On a cassette lift, a tubular column stands behind a sliding block. Design the piece that joins them. Datum: the column's axis at its foot, y toward the block, z down.

- Column: 80 mm across, with a register 76.9 mm across and 2 mm long. Four M4 screws come down at (±22.5, ±22.5) and reach z = 12.
- Block: flat face at y = 63, x to ±64, z from 0 to 64. M5 threads at x = ±54, z = 17 and 57; 4 mm dowels at x = ±54, z = 37, standing 6 mm out.
- Under the block, from z = 64 to 70, a 26 mm wide plate and a nut end flush with that face. Nothing may push on them.

The load is at most 38 N down the column's axis. Wires and a screwdriver must pass up into the column. A screwed cover will close the underside. Light weight matters, since this piece travels. 200 a year.

A body 80 mm wide, round under the column and square at the block, takes the load straight across. It is milled from 6061 and hollowed 60 mm deep from below, leaving 4 mm sides and an 8 mm front wall. The pocket's 10 mm corners admit a stiff cutter. At the back it stops 10 mm short of the outside, which leaves metal for a cover screw.

The top has a 77 mm register 2.2 mm deep, so the column seats on its shoulder. Under it, 6.8 mm of roof holds the M4 threads. A 52 mm opening passes wires and screwdriver.

Ears 8 mm thick reach the block's screws. The load's 38 × 63 = 2.4 N m pulls each upper screw with only 25 N. One dowel enters a round hole and the other a slot, so their spacing can't bind.

The front face is cut back 1 mm over 28 mm, clear of plate and nut. A 48 mm window in that wall saves weight.

The part in CadQuery (millimetres):

```python
"""Housing support: the column's axis is x = y = 0, and z runs up from the underside, so the column's foot is at z = 69.

PLATFORM_Y, BLOCK_BACK, BLOCK_TOP, SUPPORT_Z, EAR_SCREW_Z and DOWEL_Z are in the whole lift's frame, also z up,
whose origin lies 84 mm toward the block from the column's axis and 9 mm above its foot."""

import math
import cadquery as cq

PITCH = {2: 0.4, 3: 0.5, 4: 0.7, 5: 0.8, 6: 1.0}  # ISO 261 coarse threads
CLEAR = {3: 3.4, 4: 4.5, 5: 5.5}  # ISO 273 clearance holes
DRILL_POINT = 118
M3_DEPTH = 7.5  # blind M3 threads
EDGE = 0.4  # edge breaks and lead-ins
PLATFORM_Y = -84
BLOCK_BACK = -21
BLOCK_TOP = -9
BLOCK_R = 1
EAR_X = 54
EAR_SCREW_Z = (-66, -26)
DOWEL_Z = -46
DOWEL_SLIP = 4.02
DOWEL_SLOT = 6
STOP_W = 26
SUPPORT_W, SUPPORT_H = 80, 69
SUPPORT_Z, SUPPORT_FRONT = BLOCK_TOP - SUPPORT_H, BLOCK_BACK - PLATFORM_Y
EAR_L, EAR_T, EAR_H, CORNER_R = 122, 8, 60, 8.5
SUPPORT_WALL, CAVITY_DEPTH, CAVITY_BACK, ACCESS_D = 4, 60, -30, 52
WINDOW_D, WINDOW_Z = 48, 31  # lightening hole in the front wall, covered by the block
NUT_GAP = 1  # support and cover stand clear of the stop plate and of the nut's flange, which finds its place on the screw
STOP_ROOM_W = STOP_W + 2 * NUT_GAP
COVER_HOLES = [(-30, 58.5), (30, 58.5), (0, -33.5)]
REGISTER_D = 77
REGISTER_DEPTH = 2.2
TIES = [(x, y) for x in (-22.5, 22.5) for y in (-22.5, 22.5)]


def point_length(d):
    return d / 2 / math.tan(math.radians(DRILL_POINT / 2))


def tapped(d, depth):
    """A blind thread, drilled three pitches deeper."""
    drill = d - PITCH[d]
    drill_depth = depth + 3 * PITCH[d]
    return (
        cq.Workplane("XZ")
        .polyline([
            (0, 0),
            (d / 2, 0),
            (d / 2, depth),
            (drill / 2, depth),
            (drill / 2, drill_depth),
            (0, drill_depth + point_length(drill)),
        ])
        .close()
        .revolve(360, (0, 0), (0, 1))
    )


def tongue(width, front):
    """Round about the origin and square at y = front."""
    return (
        cq.Workplane("XY")
        .moveTo(-width / 2, 0)
        .threePointArc((0, -width / 2), (width / 2, 0))
        .lineTo(width / 2, front)
        .lineTo(-width / 2, front)
        .close()
    )


def support_body():
    ears = (
        cq.Workplane("XY")
        .box(EAR_L, EAR_T, EAR_H, centered=(True, False, False))
        .translate((0, SUPPORT_FRONT - EAR_T, 0))
    )
    inner_corners = cq.selectors.BoxSelector(
        (-SUPPORT_W / 2 - 1, SUPPORT_FRONT - EAR_T - 1, 0),
        (SUPPORT_W / 2 + 1, SUPPORT_FRONT - EAR_T + 1, EAR_H),
    )
    return (
        tongue(SUPPORT_W, SUPPORT_FRONT)
        .extrude(EAR_H)
        .union(ears)
        .edges("|Z")
        .edges(inner_corners)
        .fillet(CORNER_R)
        .edges("|Z and (<X or >X)")
        .fillet(BLOCK_R)
        .union(tongue(SUPPORT_W, SUPPORT_FRONT).extrude(SUPPORT_H))
    )


def support_cavity():
    back = (
        cq.Workplane("XY")
        .center(0, CAVITY_BACK - SUPPORT_W / 2)
        .rect(SUPPORT_W, SUPPORT_W)
        .extrude(CAVITY_DEPTH)
    )
    return (
        tongue(SUPPORT_W - 2 * SUPPORT_WALL, SUPPORT_FRONT - EAR_T)
        .extrude(CAVITY_DEPTH)
        .cut(back)
        .edges("|Z and (<Y or >Y)")
        .fillet(CAVITY_DEPTH / 6)
    )


support = support_body().cut(support_cavity())

support = (
    support.faces(">Z")
    .workplane(origin=(0, 0, SUPPORT_H))
    .cboreHole(ACCESS_D, REGISTER_D, REGISTER_DEPTH)
    .faces(">Z")
    .edges(cq.selectors.RadiusNthSelector(0))
    .chamfer(EDGE)
)
support = (
    support.faces(">Z")
    .workplane(origin=(0, 0, SUPPORT_H))
    .pushPoints(TIES)
    .hole(4)
)

front = cq.Workplane("XZ", origin=(0, SUPPORT_FRONT, 0))
support = support.cut(front.center(0, WINDOW_Z).circle(WINDOW_D / 2).extrude(EAR_T))
support = support.cut(
    cq.Workplane("XY")
    .box(STOP_ROOM_W, NUT_GAP, WINDOW_Z, centered=(True, False, False))
    .translate((0, SUPPORT_FRONT - NUT_GAP, 0))
)

for x, y in COVER_HOLES:
    support = support.cut(tapped(3, M3_DEPTH).translate((x, y, 0)))

ear_screws = [(x, z - SUPPORT_Z) for x in (-EAR_X, EAR_X) for z in EAR_SCREW_Z]
support = support.cut(front.pushPoints(ear_screws).circle(CLEAR[5] / 2).extrude(EAR_T))

dowel_height = DOWEL_Z - SUPPORT_Z
support = support.cut(front.center(-EAR_X, dowel_height).circle(DOWEL_SLIP / 2).extrude(EAR_T))
support = support.cut(front.center(EAR_X, dowel_height).slot2D(DOWEL_SLOT, DOWEL_SLIP).extrude(EAR_T))
for x in (-EAR_X, EAR_X):
    rim = cq.selectors.BoxSelector(
        (x - DOWEL_SLOT / 2 - 1, SUPPORT_FRONT - 1, dowel_height - DOWEL_SLIP / 2 - 1),
        (x + DOWEL_SLOT / 2 + 1, SUPPORT_FRONT + 1, dowel_height + DOWEL_SLIP / 2 + 1),
        boundingbox=True,
    )
    support = support.edges(rim).chamfer(EDGE)

result = support
```
